You have the bottom plate of the front half of a hinged, driverless lifting truck; 2,000 a year.

Datum: ground midway between the drive wheels, x left, y rearward, z up. The plate's underside is at z = 20, indoors.
- Side cheeks bring tenons 8 × 24, 3.5 long, at x = ±274, y = −330, −150 and 20.
- Pivot lugs bring one each, 15 × 24, at x = ±159, y = −182. Together they pull aft with 2.6 kN.
- Castors swivel at x = ±120, y = −285, sweeping a 61 mm radius.
- Wheel arches need the room outside x = ±278, from y = −70 rearward.
- The lift base, ±170 wide, underside z = 30, pivots at y = −170 and dips 2.1°. A camera at its centre views the ground.
- The rear floor's edge, y = 62, swings 10 nearer.
- The skirt inside: 319.5 to each side, 456.5 ahead, corners R114.5, end bowed at R703.

A flat plate full of openings suits laser cutting, and S235 welds readily to the cheeks and lugs. At 4 mm the tenons end 0.5 short of the underside. The pull is small: each lug brings 1.3 kN, 115 mm inboard of its cheek. That bends the 156 mm of plate between castor wells and window in its own plane, with 150 N m, and gives under 10 MPa.

The slots are 0.3 mm larger than the tenons. Those at y = 20 open into the wheel bays, which I cut back to x = ±278.

A window 360 wide runs from y = −65 to the rear edge. It gives the camera its view and lets the dipping lift base in. At the window's front edge the base has come down 3.9 mm, and 2 remain above the plate.

The castor wells are 128 across, which leaves 3 mm round the wheels. The rear edge lies at y = 48, so 4 mm of gap remain when the hinge is fully folded. The outline stays 1.5 mm inside the skirt.

The model, in CadQuery:

```python
"""Front floor. Here z = 0 is the plate's underside, 20 above the ground."""

import math
import cadquery as cq

HALF, NOSE, CORNER = 325, 462, 120
BOW = 20  # degrees that each half of a bowed end turns
LAND = 4  # straight between bow and corner, where the rolls change radius
BOTH = (1, -1)
FLOOR_T = 4
FLOOR_INSET = 7
FLOOR_SPLIT, WHEEL_BAY_Y = (48, 62), 125
FLOOR_WINDOW, FLOOR_WINDOW_R = [(180, -65), (180, 72), (238, 135), (238, 172)], 8  # the camera looks through it, and the lift base dips into it over a crest
TENON, MORTISE_PLAY = (24, 3.5), 0.3  # cheeks and lugs stand in slots of the floors
CHEEK_TENONS = (-330, -150, 20)
PIVOT_LUG_TENONS = (-182,)
CHEEK_X, CHEEK_T = 270, 8
CASTOR_X = 120
CASTOR_Y = 285
CASTOR_WELL_D = 128
PIVOT_LUG_X, PIVOT_LUG_T = 151.5, 15


def polar(r, angle):
    return r * math.cos(math.radians(angle)), r * math.sin(math.radians(angle))


def mirrored(points):
    """A closed outline from its half on the +x side."""
    return [*points, *((-x, y) for x, y in reversed(points))]


def bow_radius(half=HALF, corner=CORNER):
    return corner + (half - corner - polar(LAND, BOW)[0]) / polar(1, BOW)[1]


def front_outline(inset, end):
    """The plan of the body up to y = end, set in from the skin by inset."""
    half, nose, corner = HALF - inset, NOSE - inset, CORNER - inset
    bow, (cos, sin) = bow_radius(half, corner), polar(1, BOW)
    ax, ay = bow * sin, nose - bow * (1 - cos)
    bx, by = ax + LAND * cos, ay - LAND * sin
    side = by - corner * cos
    return (
        cq.Workplane("XY")
        .moveTo(half, end)
        .lineTo(half, -side)
        .tangentArcPoint((bx, -by), relative=False)
        .lineTo(ax, -ay)
        .threePointArc((0, -nose), (-ax, -ay))
        .lineTo(-bx, -by)
        .tangentArcPoint((-half, -side), relative=False)
        .lineTo(-half, end)
        .close()
    )


def castor_places(j):
    return [(i * CASTOR_X, j * CASTOR_Y) for i in BOTH]


def mortises(x, thickness, places):
    """Slots on both sides for the tenons of an upright plate whose inner face is at x."""
    return (
        cq.Workplane("XY")
        .pushPoints([(i * (x + thickness / 2), y) for i in BOTH for y in places])
        .rect(thickness + MORTISE_PLAY, TENON[0] + MORTISE_PLAY)
        .extrude(FLOOR_T)
    )


floor_window = (
    cq.Workplane("XY")
    .polyline(mirrored(FLOOR_WINDOW))
    .close()
    .extrude(FLOOR_T)
    .edges("|Z")
    .fillet(FLOOR_WINDOW_R)
)

wheel_bays = (
    cq.Workplane("XY")
    .rarray(2 * (CHEEK_X + CHEEK_T + 30), 1, 2, 1)
    .rect(60, 2 * WHEEL_BAY_Y)
    .extrude(FLOOR_T)
)

castor_wells = (
    cq.Workplane("XY")
    .pushPoints(castor_places(-1))
    .circle(CASTOR_WELL_D / 2)
    .extrude(FLOOR_T)
)

result = (
    front_outline(FLOOR_INSET, FLOOR_SPLIT[0])
    .extrude(FLOOR_T)
    .cut(wheel_bays)
    .cut(castor_wells)
    .cut(floor_window)
    .cut(mortises(CHEEK_X, CHEEK_T, CHEEK_TENONS))
    .cut(mortises(PIVOT_LUG_X, PIVOT_LUG_T, PIVOT_LUG_TENONS))
)
```
